150 a year of a small fixed pulley, please. It sits on the robot's elbow post and keeps the blade's heading: a belt runs from it to a 56-tooth pulley at the wrist, which must turn half as far as the elbow.

Heights are from the top of the elbow bearings' inner rings (bore 17, land 22.7), which this piece also has to clamp. The post is 17 across and ends at 6.5. In its end are three M2.5 threads on a 12 mm circle at 60°, 180° and 300°, and a 2.5 mm dowel on the same circle at 0° that stands up to 9.5. A 4 mm vacuum tube comes up the middle, in a bush for a 6 mm hole.

The moving link's floor surrounds it up to 2.5, with a 30 mm hole. The AT3 belt, 3 mm pitch and 12 wide, runs from 3.5 to 15.5 and pulls with 110 N at most. The lid is at 23. Heading must repeat from robot to robot.

Half the angle on 56 teeth means 28 here, with a tip diameter of 28 × 3 / π - 0.4 = 26.34 mm. The piece is turned from hobbed aluminium pulley bar, which saves cutting teeth.

The teeth stand from 3 to 16, half a millimetre above the moving floor. Below them a 22 mm skirt reaches down through the floor's hole and presses on the inner rings alone. The web inside begins at 7.1, which is 0.6 above the post's end, so the three screws clamp the bearings and not the post.

The dowel sets the heading. Its hole is in line with a tooth groove, and the jaws clock the bar by that groove when it is drilled. If the dowel carried the whole torque, 110 × 0.0134 = 1.5 N m at 6 mm radius would be 250 N, or 50 MPa.

An 18 mm recess sinks the screw heads below the top. The 6 mm bore takes the tube's bush.

CAD program (CadQuery, mm):

```python
"""Post pulley. Dowelled to the elbow post, in line with a groove, and clamps its matched bearings. Its origin is the foot of its teeth."""

import math
import cadquery as cq


def circle(pcd, count, start=0, about=(0, 0)):
    """Points on a bolt circle."""
    turns = [math.radians(start + 360 * k / count) for k in range(count)]
    return [(about[0] + pcd / 2 * math.cos(t), about[1] + pcd / 2 * math.sin(t)) for t in turns]


CLEAR = {2.5: 2.9, 3: 3.4, 4: 4.5, 5: 5.5, 6: 6.6}
PILOT = 0.04
CLAMP_GAP = 0.6  # lets a clamp bear on the bearing's ring alone
EDGE = 0.3  # lead-in on turned edges
B7003 = (17, 35, 10)
FORE_Z = 621.5
FLOOR = 4
POST_TEETH = 28
TOOTH_PITCH, PITCH_LINE, GROOVE_DEPTH, GROOVE_W, TEETH_H = 3, 0.2, 1, (1.6, 2.45), 13
PULLEY_D = round(POST_TEETH * TOOTH_PITCH / math.pi - 2 * PITCH_LINE, 2)
IDLER_FLANGE = (31, 1)
ECCENTRIC_H = 4
FORE_TEETH_Z = FORE_Z + FLOOR + ECCENTRIC_H + IDLER_FLANGE[1]
PULLEY_RECESS, PULLEY_SCREW_Z = 18, 638.5
PIVOT_BORE = 6
CAP_TOP_SCREWS = circle(12, 3, 60)
PULLEY_PINS = circle(12, 3)
PULLEY_PIN = 2.5
ELBOW_NOSE_H = 6
ELBOW_POST_TOP = 634


def groove():
    """The corners of one tooth gap of an AT3 pulley, on the x axis."""
    tip, (floor, mouth) = PULLEY_D / 2, GROOVE_W
    side = [(tip - GROOVE_DEPTH, floor / 2), (math.sqrt(tip**2 - mouth**2 / 4), mouth / 2)]
    return [(x, -y) for x, y in reversed(side)] + side


bore, skirt, seat = (B7003[0] + PILOT) / 2, FORE_Z + ELBOW_NOSE_H - FORE_TEETH_Z, ELBOW_POST_TOP + CLAMP_GAP - FORE_TEETH_Z
tip, recess, pivot = PULLEY_D / 2, PULLEY_RECESS / 2, PIVOT_BORE / 2
screws = PULLEY_SCREW_Z - FORE_TEETH_Z

outline = [
    (bore, skirt + EDGE),
    (bore + EDGE, skirt),
    (11 - EDGE, skirt),
    (11, skirt + EDGE),
    (11, 0),
    (tip, 0),
    (tip, TEETH_H),
    (recess + EDGE, TEETH_H),
    (recess, TEETH_H - EDGE),
    # the recess down to the screws' heads
    (recess, screws),
    (pivot, screws),
    (pivot, seat + EDGE),
    (pivot + EDGE, seat),
    (bore, seat),
]
pulley = cq.Workplane("XZ").polyline(outline).close().revolve(360, (0, 0, 0), (0, 1, 0))

gap = cq.Workplane("XY").polyline(groove() + [(tip + 1, 0)]).close().extrude(TEETH_H)
pulley = (
    pulley.copyWorkplane(cq.Workplane("XY"))
    .polarArray(0, 0, 360, POST_TEETH)
    .eachpoint(gap.val(), combine="cut")
)

top = cq.Workplane("XY", origin=(0, 0, TEETH_H))
pulley = pulley.copyWorkplane(top).pushPoints(CAP_TOP_SCREWS).hole(CLEAR[2.5], TEETH_H)
pulley = pulley.copyWorkplane(top).pushPoints(PULLEY_PINS[:1]).hole(PULLEY_PIN, TEETH_H)

result = pulley
```
